Covers the cables and compass at the tail of a spraying drone. Datum: the middle of the tray's rim at its front; x across, y rearward, z up.

- The tray's rim runs along x = ±187 to y = 122, then aslant to x = ±152 at y = 163, and straight across.
- M3 threads stand behind the cover's wall at z = 12: two at the rear, x = ±20, and one on each side at y = 75.
- The frame crosses the front, up to y = 24 and z = 66.
- The battery's plug, 84 mm wide and reaching to y = 34, is drawn out upward through the cover.
- Battery leads arch up to z = 90.
- A camera with a 16 mm barrel looks out at the rear, x = 0, z = 44.
- Sun, spray and washing; removed often for service.
- 500 a year.

Sun and washing point to ASA, which keeps its colour outdoors. The double-curved edges and cut-outs suit injection moulding, and the build repeats every year.

The shell is 2.5 mm thick and 117 mm high, clear of the leads at 90. Its walls follow the rim and lean in by 2°, so it lifts off the mould upward. Edges are rounded to 12 mm, and the rear of the roof slopes so that water runs off.

The front is cut away up to z = 68, which clears the frame by 2 mm. A slot runs on from there through the roof for the plug. It is about 92 mm wide at its lower end and narrows with its draft to 90, so the plug still has some 3 mm on each side.

The screw holes and the 16.5 mm camera hole lie across the mould's pull. They are drilled afterwards, which saves slides in the tool. The screw holes are 3.6 mm, for a little play.

The part in CadQuery (millimetres):

```python
"""Tail cover."""

from math import radians, tan
import cadquery as cq

WALL = 2.5  # of the mouldings
DRAFT = 1
CROSS_Y = 292
CROSS_W = 25
COVER_LEAN = 2
COVER_R = 9
TAIL_Y = 293
TAIL_PLAN = [(0, 0), (187, 0), (187, 122), (152, 163), (0, 163)]
TAIL_TOP = 117
NOTCH_Z = 68
LUG_Z, LUG_X, COVER_HOLE = 12, 20, 3.6  # the screws of the covers
SIDE_LUG_Y = (-120, 75)
SOCKET = (84, 28, 30)


def both(half):
    """A plan that is given for x >= 0, completed."""
    right = [p for p in half if p[0] > 0]
    return right + [(-x, y) for x, y in reversed(right)]


def walls(plan, lean):
    """The faces that stand on an anticlockwise plan and lean inward."""
    faces = []
    for (x0, y0), (x1, y1) in zip(plan, plan[1:] + plan[:1]):
        out = cq.Vector(y1 - y0, x0 - x1, 0).normalized()
        faces.append(((x0, y0, 0), (out.x, out.y, tan(radians(lean)))))
    return faces


def trim(body, point, normal, inset=0):
    """Cut away all that lies in front of a plane."""
    out = cq.Vector(*normal).normalized()
    plane = cq.Plane(origin=cq.Vector(*point) - out * inset, normal=out)
    return body.cut(cq.Workplane(plane).rect(4000, 4000).extrude(2000))


def faceted(faces, radius, inset=0):
    """The convex body behind faces (point, outward normal), its edges rounded; inset gives the room in a wall of that thickness."""
    body = cq.Workplane("XY").box(1000, 1000, 1000)
    for point, normal in faces:
        body = trim(body, point, normal, radius)
    core = body.solids()
    return core.union(core.shell(radius - inset))


def frustum(x0, x1, y0, y1, z0, z1):
    """A block that stands on z0 and narrows toward z1."""
    return (
        cq.Workplane("XY", origin=((x0 + x1) / 2, (y0 + y1) / 2, z0))
        .rect(x1 - x0, y1 - y0)
        .extrude(z1 - z0, taper=DRAFT)
    )


def front_face(y, way):
    """The leaning middle of a cover's end wall: x across, y up it, z outward."""
    return cq.Plane((0, y, 0), (-way, 0, 0), (0, way, tan(radians(COVER_LEAN))))


def side_face(x, y, way):
    return cq.Plane((way * x, y, 0), (0, way, 0), (way, 0, tan(radians(COVER_LEAN))))


def drill(face, points, d, depth, above=1):
    return cq.Workplane(face).workplane(offset=above).pushPoints(points).circle(d / 2).extrude(-depth - above)


TAIL_FACE = front_face(TAIL_PLAN[-1][1], 1)
REAR_EYE, REAR_EYE_D = 44, 16


def tail_body(inset=0):
    faces = walls(both([(TAIL_PLAN[1][0], -40), *TAIL_PLAN[2:]]), COVER_LEAN) + [
        ((0, 0, -30), (0, 0, -1)),
        ((0, 0, TAIL_TOP), (0, 0, 1)),
        ((0, 102, TAIL_TOP), (0, 0.32, 1)),
        ((163, 0, TAIL_TOP), (1, 0, 1.1)),
        ((-163, 0, TAIL_TOP), (-1, 0, 1.1)),
    ]
    body = faceted(faces, COVER_R + 3, inset)
    body = trim(body, (0, inset, 0), (0, -1, 0.02))
    return trim(body, (0, 0, 0), (0, 0, -1))


TAIL_NOTCH = CROSS_Y + CROSS_W + 2 - TAIL_Y

result = (
    tail_body()
    .cut(tail_body(WALL))
    .cut(frustum(-220, 220, -20, TAIL_NOTCH + 1, -1, NOTCH_Z))
    .cut(frustum(-SOCKET[0] / 2 - 5, SOCKET[0] / 2 + 5, -20, 41, -1, TAIL_TOP + 5))
    .cut(drill(TAIL_FACE, [(-LUG_X, LUG_Z), (LUG_X, LUG_Z)], COVER_HOLE, 4))
    .cut(drill(TAIL_FACE, [(0, REAR_EYE)], REAR_EYE_D + 0.5, 4))
)
for s in (-1, 1):
    result = result.cut(drill(side_face(TAIL_PLAN[1][0], SIDE_LUG_Y[1], s), [(0, LUG_Z)], COVER_HOLE, 4))
```
